A mains converter board sits close above an earthed steel floor, and I want a barrier between them. It works at 240 V mains and a 390 V bus, in air up to 70 °C. IEC 62368-1 applies.

Origin: floor surface, under the board's centre. The board is 148 mm (x) by 108 mm (y), its underside at z 5. Screw heads below it come down to z 1.3. It stands on seven steel posts, 4.2 mm in diameter, at (±69.5, ±49.5), (0, -49.5), (-44, 6) and (50, 3).

Mains parts stand near the board's left edge, up to z 28.6. The earthed side wall there is at x -85, and they need shielding from it too. A fan ends at y -60 and another board begins at y 59.5. The barrier goes in after the posts and before the board. 3,000 a year.

With screw heads 1.3 mm above the floor, the barrier has to be thin. I use flame-retardant polycarbonate sheet of 0.5 mm: that is more than the 0.4 mm the standard asks of reinforced solid insulation, and 0.8 mm of air remains under the heads.

The sheet covers 151 x 112 mm, so it reaches past the board by 1.5 mm at the sides and 2 mm at the ends. On the left it turns up to a height of 32 mm, 3.4 mm above the tallest mains part near that edge, and stands between the board and the side wall. Making floor and side one piece leaves no seam where they meet.

Seven holes of 5.5 mm give 0.65 mm around each post, so the sheet drops over them without fitting. The outline is flat and simple, which suits a cheap steel-rule die; the side is then folded up hot, to a 0.5 mm inside radius.

CAD program (CadQuery, mm):

```python
"""Insulator. It lies under the converter and stands up beside its mains side."""

import cadquery as cq

CONVERTER_HOLES = [*[(x, y) for y in (-49.5, 49.5) for x in (-69.5, 69.5)], (0, -49.5), (-44, 6), (50, 3)]
INSULATOR_T, INSULATOR_W, INSULATOR_L, INSULATOR_H, INSULATOR_R, INSULATOR_HOLE = 0.5, 151, 112, 32, 0.5, 5.5

sheet = (
    cq.Workplane("XZ")
    .moveTo(-INSULATOR_W / 2, INSULATOR_H)
    .lineTo(-INSULATOR_W / 2, INSULATOR_R + INSULATOR_T)
    .tangentArcPoint((INSULATOR_R + INSULATOR_T, -INSULATOR_R - INSULATOR_T))
    .lineTo(INSULATOR_W / 2, 0)
    .lineTo(INSULATOR_W / 2, INSULATOR_T)
    .lineTo(-INSULATOR_W / 2 + INSULATOR_T + INSULATOR_R, INSULATOR_T)
    .tangentArcPoint((-INSULATOR_R, INSULATOR_R))
    .lineTo(-INSULATOR_W / 2 + INSULATOR_T, INSULATOR_H)
    .close()
    .extrude(INSULATOR_L / 2, both=True)
    .copyWorkplane(cq.Workplane("XY", origin=(0, 0, INSULATOR_H)))
    .pushPoints(CONVERTER_HOLES)
    .hole(INSULATOR_HOLE)
)

result = sheet
```
